- Bottom plate of a cart's rear corner, round a driven wheel.
- Datum: x from the closed side, y from the centreline.
- Neighbours in its plane: spine plate at y 1,200, arm plate at x 1,154, and side plates with inner faces at x 16.8 and y 2,083.2, meeting in an inside radius of 55.
- Ribs and beams welded on top: x 276 to 284, x 1,146 to 1,154, y 1,196 to 1,204 and y 2,013 to 2,021.
- The complete drive set comes in from below. It takes up x 301 to 1,040 and y 1,386 to 1,973.
- Hands must reach lamp, sensor and junction box behind the rib at x 280.
- Force: as the arm's lower chord it carries up to 110 kN along x beside the drive set, with one wheel in a dip.
- 40 needed a year; indoors, 50 above the floor.

Most of this plate has to be hole, so the question is how much must stay. I cut two openings with R40 corners.

The large one, 814 x 723, lets the drive set in. It leaves 5 at the rear, 70 in front of the motor and 20 beyond the set's outer end. The small one, 200 x 703, lies behind the rib at x 280 for hands and tools.

What remains beside the drive set is a strip of 70 along the spine and one of 90 along the side. At 7.94 thick they share the chord's 110 kN: 110,000 / (160 x 7.94) = 87 MPa. S235 carries that.

The strip under the rib is 46 wide, so there is room to weld on both sides.

The outline leaves 0.1 to the side plates and follows their rounded corner. It is a flat laser part, painted with the frame.

CAD program (CadQuery, mm):

```python
"""Corner flange."""

import cadquery as cq

T_SKIRT = 4.76
T_WEB = 7.94
ROOT_GAP = 0.1  # of welded seams along curved edges
LAND = 12  # a plate runs on so far past a fillet weld
HALF_WIDTH = 2100
OVERHANG = 12
CORNER_R = 60
SIDE_Y = HALF_WIDTH - OVERHANG
LIFT_X = (1150, 2400)
LIFT_Y = 1905
CUP_D = 215.9
REAR_WEB_X = 280
NOSE_WEB_X = LIFT_X[0]
ROOT_Y = 1200
OUTER_FACE_Y = LIFT_Y + CUP_D / 2 + ROOT_GAP
WINDOW_R = 40
HATCH_X = (50, 250)
HATCH_MARGIN = 70
NOSE_FACE_X = NOSE_WEB_X + T_WEB / 2


def panel(x0, x1, y0, y1):
    return (
        cq.Workplane("XY")
        .center((x0 + x1) / 2, (y0 + y1) / 2)
        .rect(x1 - x0, y1 - y0)
        .extrude(T_WEB / 2, both=True)
    )


INSIDE_X, INSIDE_Y = OVERHANG + T_SKIRT + ROOT_GAP, SIDE_Y - T_SKIRT - ROOT_GAP

y0, y1 = ROOT_Y + HATCH_MARGIN, OUTER_FACE_Y - WINDOW_R
hatch = panel(*HATCH_X, y0, y1).edges("|Z").fillet(WINDOW_R)
# the drive set's well
well = (
    panel(REAR_WEB_X + T_WEB / 2 + LAND, NOSE_WEB_X - WINDOW_R, y0, y1 + WINDOW_R / 2)
    .edges("|Z")
    .fillet(WINDOW_R)
)

result = (
    panel(INSIDE_X, NOSE_FACE_X, ROOT_Y, INSIDE_Y)
    .edges("|Z and <X and >Y")
    .fillet(CORNER_R - T_SKIRT)
    .cut(hatch)
    .cut(well)
)
```
